- Holds a 0.7 kg servo motor, shaft down, in a robot's forearm, and lets a fitter tighten its belt from the rear.
- Datum: motor axis in mid-travel, in the plane of three cast bosses; x runs to the rear.
- Bosses: M5 threads at (32.2, -21), (-30.8, -18) and (34.2, 8).
- Motor: 40 mm square, pilot 30 by 2.5 high, four 4.5 mm holes on a 46 mm circle at 45 degrees. Its face must lie 15.8 above the belt's middle, which runs 7.8 below the bosses' plane.
- Its pulley, 21.4 across, is fitted beforehand. The driven wheel's axis is at (-62.4, 32). Peak belt pull 95 N; the belt needs about 1.8 mm of adjustment each way.
- Keep clear of: another motor's side at y = 26; a 16 mm post at (52.2, 15); a screw head at x = -41; the cover's seal, whose inner edge curves from y = -26 at x = -40 to y = -30 at x = 50.
- 400 a year.

Belt plane and bosses set the thickness: 15.8 - 7.8 = 8 mm. That is plenty for 95 N, and enough to tap an M4 thread into the edge.

The plate slides along x. The belt runs 27 degrees off that line, so 2 mm of slide gives 1.8 mm between the axes. Each boss gets a slot 5.5 wide with 2 mm of travel either way. An M4 tension screw enters from the rear edge and bears on the clamp screw in the first slot, which pushes the plate away from the driven wheel. The ear behind that slot leaves 11 mm for the thread.

The 30 mm bore centres the motor and is wide enough for its fitted pulley to pass. Four M4 threads take the motor's screws from above.

The outline hugs bosses and motor. At the end of its slide it clears the post by only 0.5 mm, so the laser-cut edge matters there. I use 6061 plate, with the bore and slots machined afterwards.

CAD program (FreeCAD, mm):

```python
"""Roll motor plate."""

import math

import FreeCAD as App
import Part
from FreeCAD import Vector


def polar(r, angle):
    return r * math.cos(math.radians(angle)), r * math.sin(math.radians(angle))


def bolt_circle(pcd, count, start=0):
    return [polar(pcd / 2, start + 360 * k / count) for k in range(count)]


def seen_from(origin, points):
    return [(x - origin[0], y - origin[1]) for x, y in points]


def centres(pitch, teeth, driven, driver):
    """The distance between the two pulleys of an endless belt."""
    r1, r2 = (n * pitch / (2 * math.pi) for n in (driven, driver))
    c = teeth * pitch / 3
    for _ in range(20):
        a = math.asin((r1 - r2) / c)
        c = (teeth * pitch - r1 * (math.pi + 2 * a) - r2 * (math.pi - 2 * a)) / (2 * math.cos(a))
    return c


OUTER_L = 250
LEAD_IN = 0.5                                  # chamfer on bores, spigots and shaft ends
CLEAR = {3: 3.4, 4: 4.5, 5: 5.5, 6: 6.6, 8: 9}
ROLL_MOTOR = dict(pilot=30, pcd=46, screw=4)   # 100 W, with a holding brake
ROLL_BELT = dict(pitch=5, teeth=63, driven=44, driver=16)     # 5M-315
MOTOR_BELT = dict(pitch=3, teeth=100, driven=80, driver=18)   # 3M-300
ROLL_Y = -32
IDLER = (-OUTER_L + centres(**ROLL_BELT), 0)
ROLL = (IDLER[0] + math.sqrt(centres(**MOTOR_BELT) ** 2 - ROLL_Y ** 2), ROLL_Y)
PLATE_T = 8
TRAVEL = 2
EAR = 16
ROLL_PADS = [(-76, -53), (-139, -50), (-74, -24)]
ROLL_PLATE = [(-146.5, -57), (-60, -60), (-60, -46), (-66.5, -38), (-66.5, -17), (-86, -10), (-128, -10), (-146.5, -41)]


def seat(d, z, depth):
    """A bore with its lead-in, down from the face at z."""
    bore = Part.makeCylinder(d / 2, depth, Vector(0, 0, z - depth))
    lead_in = Part.makeCone(d / 2, d / 2 + LEAD_IN, LEAD_IN, Vector(0, 0, z - LEAD_IN))
    return [bore, lead_in]


def outline(points, corner, height):
    """A polygon with rounded corners, extruded upward."""
    corners = [Vector(x, y, 0) for x, y in points]
    wire = Part.makePolygon(corners + corners[:1])
    block = Part.Face(wire).extrude(Vector(0, 0, height))
    upright = [e for e in block.Edges if abs(e.CenterOfMass.z - height / 2) < 1e-6]
    return block.makeFillet(corner, upright)


def slot(x, y, travel, d, height):
    r = d / 2
    x0, x1 = x - travel, x + travel
    edges = [
        Part.LineSegment(Vector(x0, y - r, 0), Vector(x1, y - r, 0)).toShape(),
        Part.Arc(Vector(x1, y - r, 0), Vector(x1 + r, y, 0), Vector(x1, y + r, 0)).toShape(),
        Part.LineSegment(Vector(x1, y + r, 0), Vector(x0, y + r, 0)).toShape(),
        Part.Arc(Vector(x0, y + r, 0), Vector(x0 - r, y, 0), Vector(x0, y - r, 0)).toShape(),
    ]
    return Part.Face(Part.Wire(edges)).extrude(Vector(0, 0, height))


def slots(points, jacks=1):
    """Slots along x; into the first of them jack screws run from behind, and draw the belt tight against the clamp screws."""
    tools = [slot(x, y, TRAVEL, CLEAR[5], PLATE_T) for x, y in points]
    for x, y in points[:jacks]:
        tools.append(Part.makeCylinder(2, EAR + 1, Vector(x, y, PLATE_T / 2), Vector(1, 0, 0)))
    return tools


plate = outline(seen_from(ROLL, ROLL_PLATE), 2.5, PLATE_T)
cutters = seat(ROLL_MOTOR["pilot"], PLATE_T, PLATE_T)
for x, y in bolt_circle(ROLL_MOTOR["pcd"], 4, 45):
    cutters.append(Part.makeCylinder(ROLL_MOTOR["screw"] / 2, PLATE_T, Vector(x, y, 0)))
cutters += slots(seen_from(ROLL, ROLL_PADS))
for cutter in cutters:
    plate = plate.cut(cutter)

result = plate.removeSplitter()
Part.show(result)
```
